When the aircraft brakes or bumps its nose, the flight battery wants to slide forward into the electronics. Please design what prevents it. Datum: base plate's top, x and y from the rotors' middle, nose toward −y, in mm.

The pack is 33 wide and 19 high, weighs about 100 g, and its front face is at y 32, from height 2 to 21. At 3 g it pushes with 3 N. M3 screws come up through the plate at (14.5, 25) and (−21.2, 33.5). The speed controller reaches back to y 28 between x −24 and 9. The deck's rear edge is at y 17.5, its top at height 20; the soldered supply joints lie open between deck and pack and need covering.

Two supply leads, 3.2 thick, one above the other, pass at x 13, height 10, and get tugged at every battery change. A thin antenna lead must pass under at x −12. 300 a year, dry use.

The pack needs a face to lean on, and the joints in front of it need a roof, so one bent shape does both. A wall 2.5 mm thick and 33 mm wide stands at the pack's front, 1.5 mm clear of the speed controller. From its top a 1.8 mm roof runs forward and butts on the deck's edge, so the deck backs up the wall and the push doesn't hang on the two screws alone. The roof's front edge has an arched cut-out.

I print it in PA12 powder, since bosses, webs and a tunnel come free. Each screw gets an 8 mm boss, 5.5 mm high, with a brass M3 insert fitted from below, so that the screw pulls it against the plate.

On the front of the wall a small saddle with a 3 × 1.3 mm tunnel takes a cable tie round both supply leads, which keeps the tug off the solder. A notch at the foot passes the antenna lead.

CAD program (FreeCAD, mm):

```python
"""Battery stop. From the plate's top."""

import math

import FreeCAD as App
import Part
from FreeCAD import Vector

BLOCK_H = 25  # the aircraft's flat underside rests on the launch block
PLATE_T = 3
ARM_T = 3
POST_H = 15
DECK_T = 2
ARM_Z = BLOCK_H + PLATE_T
ARM_TOP = ARM_Z + ARM_T
DECK_Z = ARM_TOP + POST_H
INSERT_D = 4
DECK_EDGE = [(23.5, 4, 3), (27, 10.5, 2), (33, 10.5, 3), (33, 17.5, 3)]
PACK_W = 33
PACK_L = 70
PACK_Y = 67
POWER_D = 3.2  # 14 AWG silicone leads
PACK_FRONT = PACK_Y - PACK_L / 2
STOP_T, STOP_ROOF_T, STOP_ARCH = 2.5, 1.8, (11, 5)  # the arch's half width and depth
STOP_Y, STOP_H = PACK_FRONT - STOP_T, DECK_Z + DECK_T - ARM_Z
STOP_SCREWS, STOP_BOSS_D, STOP_BOSS_H = [(14.5, 25), (-21.2, 33.5)], 8, 5.5  # beside the speed controller's tab and beside the pack
SADDLE, SADDLE_X, SADDLE_Z, SADDLE_TUNNEL = (7, 2.7, 2 * POWER_D), 13, 38, (3, 1.3)  # a tie through it takes the plug's pull off the soldered leads
COAX_X, COAX_NOTCH = 11, (6, 2.5)  # the coaxial leads run under the pack, beside its pad

(inner_x, inner_y), (outer_x, outer_y), deck_y = *STOP_SCREWS, DECK_EDGE[-1][1]

# Wall and roof, rounded where they meet
profile = [(STOP_Y, 0), (PACK_FRONT, 0), (PACK_FRONT, STOP_H), (deck_y, STOP_H), (deck_y, STOP_H - STOP_ROOF_T), (STOP_Y, STOP_H - STOP_ROOF_T)]
points = [Vector(-PACK_W / 2, y, z) for y, z in profile]
stop = Part.Face(Part.makePolygon(points + points[:1])).extrude(Vector(PACK_W, 0, 0))
corners = [Vector(0, PACK_FRONT, STOP_H), Vector(0, STOP_Y, STOP_H - STOP_ROOF_T)]
stop = stop.makeFillet(1.5, [e for e in stop.Edges if any(e.CenterOfMass.distanceToPoint(c) < 0.01 for c in corners)])

arch = Part.Ellipse(Vector(0, deck_y, STOP_H), *STOP_ARCH).toShape()
stop = stop.cut(Part.Face(Part.Wire([arch])).extrude(Vector(0, 0, -STOP_ROOF_T)))

# Two bosses for brass inserts, each with a web to the wall
boss_r = STOP_BOSS_D / 2
web_x = PACK_W / 2
web_start = Vector(web_x, inner_y + math.sqrt(boss_r**2 - (web_x - inner_x) ** 2), 0)
inner_left = Vector(inner_x - boss_r, inner_y, 0)
inner_boss = Part.Wire([
    Part.Arc(inner_left, Vector(inner_x, inner_y - boss_r, 0), web_start).toShape(),
    Part.LineSegment(web_start, Vector(web_x, STOP_Y, 0)).toShape(),
    Part.LineSegment(Vector(web_x, STOP_Y, 0), Vector(inner_left.x, STOP_Y, 0)).toShape(),
    Part.LineSegment(Vector(inner_left.x, STOP_Y, 0), inner_left).toShape(),
])

outer_front = Vector(outer_x, outer_y - boss_r, 0)
outer_right = Vector(outer_x + boss_r, outer_y, 0)
outer_points = [
    outer_front,
    Vector(-web_x, outer_front.y, 0),
    Vector(-web_x, PACK_FRONT, 0),
    Vector(outer_right.x, PACK_FRONT, 0),
    outer_right,
]
outer_edges = [Part.LineSegment(a, b).toShape() for a, b in zip(outer_points, outer_points[1:])]
outer_edges.append(Part.Arc(outer_right, Vector(outer_x - boss_r, outer_y, 0), outer_front).toShape())
outer_boss = Part.Wire(outer_edges)

bosses = [Part.Face(wire).extrude(Vector(0, 0, STOP_BOSS_H)) for wire in (inner_boss, outer_boss)]
inserts = [Part.makeCylinder(INSERT_D / 2, STOP_BOSS_H, Vector(x, y, 0)) for x, y in STOP_SCREWS]

saddle_bottom = SADDLE_Z - ARM_Z - SADDLE[2] / 2
saddle = Part.makeBox(*SADDLE, Vector(SADDLE_X - SADDLE[0] / 2, STOP_Y - SADDLE[1], saddle_bottom))
tunnel = Part.makeBox(*SADDLE_TUNNEL, SADDLE[2], Vector(SADDLE_X - SADDLE_TUNNEL[0] / 2, STOP_Y - SADDLE_TUNNEL[1], saddle_bottom))
saddle = saddle.cut(tunnel)

notch = Part.makeBox(COAX_NOTCH[0], STOP_T, 2 * COAX_NOTCH[1], Vector(-COAX_X - 1 - COAX_NOTCH[0] / 2, STOP_Y, -COAX_NOTCH[1]))
notch = notch.makeFillet(1, [e for e in notch.Edges if abs(e.Length - STOP_T) < 0.01])

stop = stop.multiFuse(bosses + [saddle]).removeSplitter()
for tool in inserts + [notch]:
    stop = stop.cut(tool)

result = stop.removeSplitter()
Part.show(result)
```
